- Stiffens a lower long edge of a cleaning robot's tub, and narrows the gap between the tub and a running track.
- The tub is 3 mm 5052 aluminium, 783 mm long, welded and then powder coated. Its lower edge is bent to an outside radius of 6 mm.
- Datum: the tub's side face and its underside. The track's edge runs 26 mm out from the side face; stay at least 8 mm away from it.
- Fixed axles of 14 mm diameter leave the side face with their centres 27.8 mm above the underside.
- Nothing may hang below the underside, which passes close over panel clamps.
- If the robot is set down on a 50 mm wide block, the part may take half its weight, 190 N, at its outer edge.
- Outdoors and wet. 400 a year.

The part has to add a ledge along a straight edge, so one fold in a laser-cut strip is enough. I use the tub's own alloy, 5052, so that it can be welded on and coated in the same pass.

The upright leg is 19 mm high. The axles' undersides are 20.8 mm up, which leaves 1.8 mm. Above the tub's rounded corner, 13 mm of the leg lies flat on the wall for the weld. The lower leg reaches out 14 mm and leaves 12 mm to the track.

The sheet is 3 mm thick, the tub's own thickness, with an inside radius of 3 mm. With 190 N at the lip's edge, 11 mm from the upright leg, the moment is 2.1 N m. Over 50 mm of length that gives 28 MPa. The alloy yields at about 190 as rolled, but the bend and the upright leg lie within 20 mm of the weld, and its heat can soften them to about 90. Even so, the lip bears three times the load. In 1.5 mm sheet the stress would be 127 MPa, an overload of some 40%, and the lip would bend on the block. At 760 mm long, the angle stops 11.5 mm short of each end of the tub and leaves the end seams free.

The model, in build123d:

```python
"""Side angle. Stiffens the tub's lower edge, and narrows the gap to the track."""

from build123d import *

FRAME_T = 3  # as the tub: the weld's heat softens the bend, and a lip of 1.5 would give way on a block
ANGLE_W, ANGLE_H, ANGLE_L = 14, 19, 760


def outline(points):
    """A polygon; a third number rounds that corner."""
    area = sum(a[0] * b[1] - b[0] * a[1] for a, b in zip(points, [*points[1:], points[0]]))
    with BuildSketch() as sketch:
        Polygon(*[p[:2] for p in points[:: 1 if area > 0 else -1]], align=None)
        for x, y, r in [p for p in points if len(p) > 2]:
            fillet(sketch.vertices().sort_by_distance((x, y, 0))[0], r)
    return sketch.sketch


def bent(points, t, r=None):
    """The section of a bent sheet that lies to the left of the line through the points; r is the inside radius."""
    r = r or t
    ways = [(Vector(b) - Vector(a)).normalized() for a, b in zip(points, points[1:])]
    near, far = [], []
    for point, a, b in zip(points, [ways[0], *ways], [*ways, ways[-1]]):
        other = Vector(point) + Vector(-a.Y - b.Y, a.X + b.X) * (t / (1 + a.dot(b)))
        turn = a.cross(b).Z
        radii = [(), ()] if abs(turn) < 1e-9 else [(r + t,), (r,)] if turn > 0 else [(r,), (r + t,)]
        near.append((*point, *radii[0]))
        far.append((other.X, other.Y, *radii[1]))
    return outline(near + far[::-1])


with BuildPart() as angle:
    extrude(Plane.YZ * bent([(0, ANGLE_H), (0, 0), (ANGLE_W, 0)], FRAME_T), amount=ANGLE_L / 2, both=True)

result = angle.part
```
